A small permanent magnet generator sits on the rear end of an alternator's shaft, and its 200 V winding and turning magnets must be shut in so that only a tool gives access. The casting round it ends in a turned rim of 292 mm outside diameter, and from the rim's end face the winding stands out 42 mm, while a slotted air inlet wall lies 88 mm away. Three M5 threads enter the rim radially at 120 degrees, 18 mm back from that face, and a cable leaves through a hole whose nearer edge is 33 mm back; air for the alternator flows round the outside, and 300 are needed a year.

A round cap over the rim closes everything in one piece. For 300 a year I spin it from 1.5 mm mild steel sheet, because spinning needs only a turned former, where deep drawing would need a press tool.

The bore is 292.2 mm, so the cap slides on and is centred by the rim. Its skirt laps the rim by 30 mm. That covers the three threads, whose 5.5 mm holes lie 12 mm from the skirt's edge, and stops 3 mm short of the cable's hole.

The cap is 90 mm deep overall. Inside, this leaves 16.5 mm between its end and the live winding, so a dent does not reach the copper. Outside, 28 mm remain to the inlet wall, through which the alternator's air can spread.

The corner has a 10 mm inside radius, round which the sheet flows without tearing.

The model, in build123d:

```python
"""PMG cover. z runs rearward along the shaft, and the rim's end face lies at z = 1080."""

import math
from build123d import *

CLEAR = {4: 4.5, 5: 5.5, 6: 6.6, 8: 9, 10: 11, 12: 13.5, 16: 17.5}
PMG_SEAT_D = 292
COVER_Z0, COVER_Z1, COVER_T, COVER_SCREW_Z = 1050, 1140, 1.5, 1062
COVER_R, COVER_BEND = PMG_SEAT_D / 2 + 0.1, 10
ADD = Mode.ADD
CUT = Mode.SUBTRACT
ALONG = {"X": (1, 0, 0), "Y": (0, 1, 0), "Z": (0, 0, 1)}


def polar(radius, angle):
    return (radius * math.cos(math.radians(angle)), radius * math.sin(math.radians(angle)))


def outline(points, radius=0):
    """A polygon. A third number in a point rounds that corner; radius rounds them all."""
    with BuildSketch(mode=Mode.PRIVATE) as sketch:
        Polygon(*[p[:2] for p in points], align=None)
        for u, v, r in (p for p in points if len(p) > 2):
            fillet(sketch.vertices().sort_by_distance((u, v, 0))[0], r)
        if radius:
            fillet(sketch.vertices(), radius)
    return sketch.sketch


def turned(profile, axis="Z", at=(0, 0, 0), radius=0, mode=ADD):
    """Revolves a profile of (radius, length along the axis)."""
    way, out = Vector(ALONG[axis]), Vector(ALONG["Y" if axis == "X" else "X"])
    revolve(Plane(origin=at, x_dir=out, z_dir=out.cross(way)) * outline(profile, radius), Axis(at, way), mode=mode)


def ring(outside, inside=None):
    """Revolves the wall between two profiles, both rising along z; without the second it is solid."""
    turned([*outside, *(inside or [(0, outside[0][1]), (0, outside[-1][1])])[::-1]])


COVER_ANGLES = (90, 210, 330)


def radial_holes(diameter, start, end, z, angles):
    for angle in angles:
        way = Vector(*polar(1, angle))
        with Locations(Plane(origin=way * (start + end) / 2 + Vector(0, 0, z), z_dir=way)):
            Cylinder(diameter / 2, end - start, mode=CUT)


COVER_INSIDE = [(COVER_R, COVER_Z0), (COVER_R, COVER_Z1 - COVER_T, COVER_BEND), (0, COVER_Z1 - COVER_T)]

with BuildPart() as cover:
    ring([(COVER_R + COVER_T, COVER_Z0), (COVER_R + COVER_T, COVER_Z1, COVER_BEND + COVER_T), (0, COVER_Z1)], COVER_INSIDE)
    radial_holes(CLEAR[5], COVER_R - 2, COVER_R + 4, COVER_SCREW_Z, COVER_ANGLES)

result = cover.part
```
